Block of a lathe tool post, flat on the slide; 2,000 a year. Datum: centre of base, z up, mm.
- Two stations, 90° apart: holder slots with 60° flanks, 45.5 ± 0.2 wide at the floor, 10.6 deep. Height nuts rest at z 67.
- Hub, from above: journals 45.96 (z 48.2–67) and 29.96 (z 11.5–21), 36 sweep between, 57 head on top.
- Sleeve: 23.5 shoulder at z 11, M20 x 1 for 10 below; 70 kN down.
- Each station, z 35: plunger head 25.38, working from 16 off the axis, held at 15.5 while the hub is out; bush 28.52 x 9, inner end at 28.7.
- Opposite one station: 5 mm pin, z 49.3, reaching 19.6 from the axis; oilers 6.06 x 7, z 35 and 59.5.
- Other plain side: two 2 x 6 drive screws, 33.6 apart, centred, z 48.7.
- 9 kN outward on a station; coolant.
- Within 90 square.

Sliding flanks, two bearings and a 70 kN seat call for a hard, ground block. I mill 42CrMo4 square bar, harden, grind and blacken it.

The block is 76.2 mm square. Dovetails 44.6 mm wide to the sharp tips leave the narrowest holder 0.35 mm a side, and run out at both ends for the grinding wheel. The tips are blunted to 43.2 mm.

Bores of 46, 37 and 30 mm step down from the top, so both journal bores can be ground from one side. The 10.5 mm floor carries the sleeve: sheared round the sleeve's 23.5 mm shoulder it sees 70,000/(π x 23.5 x 10.5) = 90 MPa. A 0.5 mm recess under it moves the contact outward, and a 4 mm hole drains coolant into the recess.

Each bush sits on a step between a 28.6 mm seat and a 25.5 mm pocket. The wall beside the seat is only 2.2 mm, but the dovetail is solid above and below it. The pin's hole is 4.985 mm, for a press fit.

The part in build123d (millimetres):

```python
"""Body."""

from math import radians, sin, tan
from build123d import *

BODY_W, BODY_H = 76.2, 67
FACE = BODY_W / 2
EDGE, FACET = 0.6, 2  # chamfer of the outer edges, and of the corners that a holder passes
DOVETAIL_W, DOVETAIL_DEPTH, DOVETAIL_ANGLE = 44.6, 11.4, 60  # BXA post, width to the sharp tips
TIP_W = 43.2  # over the lands of the blunted tips
STATIONS = (180, 90)  # ways of the turning and the facing dovetail
SHOULDER = FACE - DOVETAIL_DEPTH
FLANK = tan(radians(90 - DOVETAIL_ANGLE))
ROOT_W = DOVETAIL_W - 2 * DOVETAIL_DEPTH * FLANK
LAND = (DOVETAIL_W - TIP_W) / 2 / FLANK
CAVITY_D, CAVITY_Z = 46, 46  # bore for the upper journal
CHAMBER_D, CHAMBER_Z = 37, 20.5  # room for the eccentric
PILOT_D, FLOOR_Z = 30, 11  # bore for the lower journal
RECESS_D, RECESS_DEPTH = 44, 0.5  # makes the base bear on its rim
DRAIN_D, DRAIN_AT = 4, 16  # drains chamber and floor into the recess, and so into the lathe's T-slot
BETWEEN = sum(STATIONS) / 2  # way of the corner between the dovetails
LEAD_IN = 0.5
GROOVE_Z = -7.5
SLEEVE_M = 20
PLUNGER_Z = 35
SEAT_D = 28.6
SEAT_DEPTH = 9.4
POCKET_D, POCKET_END = 25.5, 15.5  # guides the head, and stops it while the hub is out
STOP_Z = 49.3
STOP_D = 5
STOP_HOLE = STOP_D - 0.015  # honed for a press fit
OILER_ZS = (PLUNGER_Z, BODY_H + GROOVE_Z)
OILER_D = 6
OILER_L = 7
OILWAY_D = 3
PLATE_Z = 48.7
PLATE_X = (FACE - SHOULDER) / 2
RIVET_PITCH = 33.6
RIVET_D = 2
RIVET_HOLE = 7
DOWN = (Align.CENTER, Align.CENTER, Align.MAX)


def station(way, out=0):
    """A plane on a plunger's axis, so far out from the middle of the post."""
    return Plane(origin=(0, 0, PLUNGER_Z), x_dir=(0, 0, 1), z_dir=Vector(1, 0).rotate(Axis.Z, way)).offset(out)


def plain_side(z):
    """A plane on the side opposite the turning dovetail, at that height."""
    return Plane.YZ.offset(FACE) * Pos(0, z)


def outline():
    """The body from above, anticlockwise; it is symmetric about the corner between the dovetails."""
    side = [(ROOT_W / 2, SHOULDER), (TIP_W / 2, FACE - LAND), (TIP_W / 2, FACE)]
    half = [(FACE, -FACE + EDGE), (FACE, SHOULDER - EDGE), (FACE - EDGE, SHOULDER), *side,
            *[(-x, y) for x, y in reversed(side)], (-SHOULDER + EDGE, SHOULDER)]
    return half + [(-y, -x) for x, y in reversed(half)]


def corners():
    """Place and outward way of each corner that has a facet."""
    tips = [(TIP_W / 2, FACE, 30), (-TIP_W / 2, FACE, 150), (FACE, SHOULDER, 45)]
    return tips + [(-SHOULDER, SHOULDER, 135)] + [(-y, -x, 270 - way) for x, y, way in tips]


with BuildPart() as body:
    with BuildSketch():
        Polygon(*outline(), align=None)
    extrude(amount=BODY_H)
    ends = body.edges().group_by(Axis.Z)
    chamfer(ends[0] + ends[-1], EDGE)
    with Locations([Pos(x, y, z) * Rot(0, 0, way) * Rot(0, lean, 0) for x, y, way in corners() for z, lean in ((0, 135), (BODY_H, 45))]):
        Box(4 * FACET, 4 * FACET, 2 * FACET * sin(radians(45)), mode=Mode.SUBTRACT)
    with BuildSketch(Plane.XZ):
        Polygon((0, 0), (RECESS_D / 2, 0), (RECESS_D / 2, RECESS_DEPTH), (SLEEVE_M / 2, RECESS_DEPTH),
                (SLEEVE_M / 2, FLOOR_Z), (PILOT_D / 2, FLOOR_Z), (PILOT_D / 2, CHAMBER_Z),
                (CHAMBER_D / 2, CHAMBER_Z), (CHAMBER_D / 2, CAVITY_Z), (CAVITY_D / 2, CAVITY_Z),
                (CAVITY_D / 2, BODY_H - LEAD_IN), (CAVITY_D / 2 + LEAD_IN, BODY_H), (0, BODY_H), align=None)
    revolve(axis=Axis.Z, mode=Mode.SUBTRACT)
    with Locations([station(way, FACE) for way in STATIONS]):
        Cylinder(SEAT_D / 2, SEAT_DEPTH, align=DOWN, mode=Mode.SUBTRACT)
        Cylinder(POCKET_D / 2, FACE - POCKET_END, align=DOWN, mode=Mode.SUBTRACT)
    with PolarLocations(DRAIN_AT, 1, BETWEEN):
        Hole(DRAIN_D / 2)
    with Locations(plain_side(STOP_Z)):
        Cylinder(STOP_HOLE / 2, FACE, align=DOWN, mode=Mode.SUBTRACT)
    with Locations([plain_side(z) for z in OILER_ZS]):
        CounterBoreHole(OILWAY_D / 2, OILER_D / 2, OILER_L, FACE)
    with Locations(Plane.XZ.offset(FACE) * Pos(PLATE_X, PLATE_Z)), GridLocations(RIVET_PITCH, 0, 2, 1):
        Hole(RIVET_D / 2, RIVET_HOLE)

result = body.part
```
